- Holds the fixed end of an upright cable chain beside a robot's arm, and shields the chain's outer side.
- Datum: the outer face of a sheet cover is x = 0; y from the arm's centre line, z from the slide's middle.
- Cover: 2 mm sheet with three 4.5 mm holes at (y −132, z 180), (−157, 180) and (−157, 160). Screws can be put in only from behind it.
- Chain: 42 mm wide, centred on x 38, rising from its end bracket. That bracket is 46 mm wide over its cheeks and bears on a plane at y −169, facing the arm, with two M4 screws 16 mm apart at z 249. Its place across x needs a few millimetres of adjustment.
- Pull of chain and tubes: about 30 N, reversing with each stroke.
- Yearly need: 300.

The chain bears on a plane at right angles to the cover, so the piece is an angle with a third side. One sheet gives all three: a back plate behind the chain, a small foot on the cover, and an outer wall beside the chain.

The pull is only 30 N. The threads set the thickness: the screws come from behind the cover, so the foot itself must hold them, and 4 mm of S235 gives an M4 nearly six turns.

The back plate runs from z 131 to 327. Its cross slot takes both chain screws and lets the chain move about 5 mm toward the cover. The outer wall's inner face is at x 69, about 8 mm beyond the chain's end bracket. The wall's bend has an inner radius of 4 mm and takes up half of that: it begins at x 65, which leaves the chain 4 mm outward too. With the wall's inner face at x 65, the bend would begin at x 61, right at the bracket's edge, and the chain couldn't be set outward. The wall has sloping ends and chevrons cut through it.

Three more slots are cut in the back plate. The piece is laser-cut, bent twice and powder-coated.

The model, in build123d:

```python
"""Main chain guard."""

import math
from build123d import *

def grid(us, vs):
    return [(u, v) for u in us for v in vs]


def pair(half, middle=0):
    return [middle - half, middle + half]


CLEAR = {3: 3.4, 4: 4.5, 5: 5.5, 6: 6.6, 8: 9, 10: 11, 12: 13.5, 20: 22}  # ISO 273, medium
BRACKET_T = 4
PLATE = 20
HEAVY_25 = dict(w=23, h=22, seat=13, screw=6, top=36, block_w=48, block_l=84, holes=35, tap=8)
GUIDE_25 = dict(w=23, h=18, seat=9, screw=6, top=33, block_w=48, block_l=82, holes=35, tap=9)
STEP = 2
PEDESTAL_H = 364
BEAM_H = 124
BEAM_TOP = PEDESTAL_H + BEAM_H
RAIL_SINK = 3
DECK_Z = BEAM_TOP - RAIL_SINK + HEAVY_25["top"] + PLATE
KICK_FACE = 81
KICK_H = 150
KICK_Z = DECK_Z + KICK_H / 2
SLIDE_FACE = KICK_FACE - STEP + GUIDE_25["top"] + PLATE
COVER_X = 68
GUARD_SCREWS = [(132, 180), (157, 180), (157, 160)]
ARM_W = 70
LIFT_CHAIN = dict(pitch=20, h=32, w=42, r=82, links=56, fixed=905, moving=1575, seat=-1)
CHAIN_END_L, CHAIN_LIFT = 48, 4  # an end bracket reaches this far behind its pin, and beyond the links
CHAIN_SCREWS = grid([8 - CHAIN_END_L], pair(8))
LIFT_CHAIN_X = 238
LIFT_CHAIN_Y = -ARM_W / 2 + LIFT_CHAIN["h"] / 2 + CHAIN_LIFT + 2 * LIFT_CHAIN["r"]
GUARD_Y = LIFT_CHAIN_Y + LIFT_CHAIN["h"] / 2 + CHAIN_LIFT
WAY = {"x": Vector(1, 0, 0), "y": Vector(0, 1, 0), "z": Vector(0, 0, 1)}
ACROSS = {"x": Plane.YZ, "y": Plane.XZ, "z": Plane.XY}


def outline(corners):
    """A face through corners (u, v) or (u, v, radius)."""
    points, ends, edges = [Vector(c[0], c[1]) for c in corners], [], []
    for k, (corner, p) in enumerate(zip(corners, points)):
        if len(corner) == 2 or not corner[2]:
            ends.append((p, p, None))
            continue
        a, b = (points[k - 1] - p).normalized(), (points[(k + 1) % len(points)] - p).normalized()
        half = math.acos(a.dot(b)) / 2
        leg = corner[2] / math.tan(half)
        ends.append((p + a * leg, p + b * leg, p + (a + b).normalized() * (corner[2] / math.sin(half) - corner[2])))
    for (start, end, crown), following in zip(ends, ends[1:] + ends[:1]):
        if crown is not None:
            edges.append(Edge.make_three_point_arc(start, crown, end))
        if (following[0] - end).length > 1e-6:
            edges.append(Edge.make_line(end, following[0]))
    face = Face(Wire(edges))
    return face if face.normal_at().Z > 0 else -face


def disc(d, at=(0, 0)):
    return Face(Wire.make_circle(d / 2, Plane((*at, 0))))


def beside(path, by):
    """The open path moved to its left, with its radii."""
    points, moved = [Vector(c[0], c[1]) for c in path], []
    ways = [(b - a).normalized() for a, b in zip(points, points[1:])]
    for corner, p, a, b in zip(path, points, ways[:1] + ways, ways + ways[-1:]):
        q = p + Vector(-a.Y - b.Y, a.X + b.X) * (by / (1 + a.dot(b)))
        moved.append((q.X, q.Y, corner[2] - math.copysign(1, a.cross(b).Z) * by if len(corner) > 2 and corner[2] else 0))
    return moved


def band(path, t):
    """The section of a bent strip that lies to the left of the path."""
    return outline(list(path) + beside(path, t)[::-1])


def slot(a, b, w):
    way = (Vector(*b) - Vector(*a)).normalized() * (w / 2)
    ends = [(a[0] - way.X, a[1] - way.Y), (b[0] + way.X, b[1] + way.Y)]
    return outline([(u, v, w / 2) for u, v, _ in beside(ends, -w / 2) + beside(ends, w / 2)[::-1]])


def chevrons(u, v):
    """Two arrow heads up and two down."""
    return [band([(u - way * 15, v + way * (tip - 28)), (u, v + way * tip), (u + way * 15, v + way * (tip - 28))], -3) for way in (1, -1) for tip in (44, 66)]


def pad(sketch, axis, start, end, mode=Mode.ADD):
    """Extrudes one face or several along an axis."""
    faces = [Pos(WAY[axis] * min(start, end)) * (ACROSS[axis] * f) for f in (sketch if isinstance(sketch, list) else [sketch])]
    extrude(faces, abs(end - start), dir=WAY[axis], mode=mode)


def pocket(sketch, axis, start, end):
    pad(sketch, axis, start, end, Mode.SUBTRACT)


def holes(d, points, axis, start, end):
    pocket([disc(d, p) for p in points], axis, start, end)


def flange(plane, a, b, t, shape):
    """Bends the edge a to b of a sheet up by 90 degrees, at a radius of t. The sheet lies on the plane, to the right of the edge.
    shape: the flange's flat length, or its corners from b back to a (along the edge, away from it). Gives the flange's plane."""
    start, end = plane.from_local_coords(a), plane.from_local_coords(b)
    along, up, length = (end - start).normalized(), plane.z_dir, (end - start).length
    out = up.cross(along)
    revolve(Face(Wire.make_polygon([start, end, end + up * t, start + up * t])), Axis(start + up * 2 * t, along), 90)
    wall = Plane(start + (up + out) * 2 * t, along, -out)
    corners = shape if isinstance(shape, list) else [(length, shape, t), (0, shape, t)]
    extrude(wall * outline([(0, 0), (length, 0), *corners]), t, dir=wall.z_dir)
    return wall


def shield(length):
    """The six-sided flange beside a lift chain."""
    return [(length, 30, 6), (length - 55, 54, 20), (55, 54, 20), (0, 30, 6)]


def chain_slot(x, pin):
    """Takes the screws of a lift chain's end bracket."""
    return slot(*grid(pair(13, x), [pin + CHAIN_SCREWS[0][0]]), CLEAR[4])


def make_sub_chain_guard():
    """Holds the fixed end of the lift chain; it is screwed to the cover's face at x = 0."""
    (low, top), out, t, chain = (131, 327), 73, BRACKET_T, LIFT_CHAIN_X - SLIDE_FACE - COVER_X  # the outer bend begins 4 beyond the chain's end bracket
    bend, wall, through = 2 * t, Plane.XZ.offset(-GUARD_Y - t), ("y", GUARD_Y, GUARD_Y + t)
    with BuildPart() as p:
        pad(outline([(50, low), (out - bend, low), (out - bend, top), (0, top, 10), (0, 201), (12, 201), (12, 196), (bend, 196), (bend, 152), (24, 152)]), *through)
        flange(wall, (out - bend, top), (out - bend, low), t, shield(top - low))
        flange(wall, (bend, 152), (bend, 196), t, [(44, 42, t), (20, 42, t), (20, 30, t), (0, 15, t)])
        pocket(chevrons(GUARD_Y - 30, (low + top) / 2), "x", out - t, out)
        pocket([slot((x, z), (50, z), 6) for x, z in ((34, 162), (22, 206), (22, 292))], *through)
        pocket(chain_slot(chain, LIFT_CHAIN["fixed"] - KICK_Z), *through)
        holes(4, GUARD_SCREWS, "x", 0, t)
    return p.part


part = make_sub_chain_guard()

with BuildPart() as p:
    mirror(part, Plane.XZ)

result = p.part
```
